A plastic cable chain feeds a carriage that rises inside a sheet-steel casing. Its fixed end needs a support.

The chain's end tongue is vertical, 26 mm long, 14 mm wide and 2 mm thick. Its mounting face is parallel to the casing's front wall and 31 mm from that wall's inner face. Two 3.5 x 9.5 mm tapping screws go through the tongue towards the wall, on its centre line, 9 and 20 mm above its lower end. When the carriage is down, its foot is 29 mm above that lower end.

The wall is 1 mm galvanised steel, and its outside must stay smooth. The chain pulls up and down with a few newtons. The air is damp and greasy. One per hood, 2,000 hoods a year.

This is a spacer between a wall and a parallel face, so a C of bent strip does it. One flange is spot welded to the wall, which leaves the outside free of screw heads, and the other takes the tongue.

It is galvanised steel, 1.5 mm thick, to give the tapping screws more thread than 1 mm sheet would. The two pilot holes are 2.8 mm. The C is 31 mm deep, and its flanges are 20 mm wide. Between them 28 mm stays open at one side, for the welding electrode and for the screws' points.

The height is 26 mm, the same as the tongue, so the lowered carriage clears it by 3 mm. The chain pulls along the web's 26 mm width, its stiff direction, so a few newtons need no gusset. Two equal bends with inside radii of one thickness finish it.

CAD program (FreeCAD, mm):

```python
"""Chain bracket, drawn in its place in the casing.

The origin is the middle of the casing's underside, with z up and the front wall towards -Y.
The wall's inner face is at y = -47, and the tongue's lower end at z = 230.
"""

import FreeCAD as App
import Part
from FreeCAD import Vector

T = 1  # sheet of casing, carriage and boxes, bent with an inside radius of one thickness
PILOT = 2.8
CASE_D = 96
CASE_Y = CASE_D / 2
CAR_W = 1050
POST_W = 50
CAR_X = CAR_W / 2
BAY_X = CAR_X - POST_W
GUIDE_T = 1.5
CHAIN_W, CHAIN_H, CHAIN_R, CHAIN_Y, TONGUE_L = 16, 14, 28, -8, 26  # cable chain that leads into the right post
CHAIN_X = BAY_X + T + CHAIN_H / 2 - CHAIN_R
CHAIN_ENDS = {-1: 230}
CHAIN_SCREWS = [(0, 9), (0, 20)]


def rounded_box(length, width, height, corner, radius):
    """Box with its two upright edges on the -X side rounded."""
    box = Part.makeBox(length, width, height, corner)
    edges = [
        e
        for e in box.Edges
        if abs(e.tangentAt(e.FirstParameter).z) > 0.9 and e.CenterOfMass.x < corner.x + length / 2
    ]
    return box.makeFillet(radius, edges)


x, wall, face = CHAIN_X - CHAIN_R, T - CASE_Y, CHAIN_Y - CHAIN_W / 2
bottom = CHAIN_ENDS[-1]

inside = rounded_box(
    20,
    face - wall - 2 * GUIDE_T,
    TONGUE_L,
    Vector(x - 12 + GUIDE_T, wall + GUIDE_T, bottom),
    GUIDE_T,
)
screws = [
    Part.makeCylinder(PILOT / 2, 8, Vector(x + dx, face - 4, bottom + dz), Vector(0, 1, 0))
    for dx, dz in CHAIN_SCREWS
]
bracket = rounded_box(20, face - wall, TONGUE_L, Vector(x - 12, wall, bottom), 2 * GUIDE_T)
bracket = bracket.cut(inside)
for screw in screws:
    bracket = bracket.cut(screw)

result = bracket
Part.show(result)
```
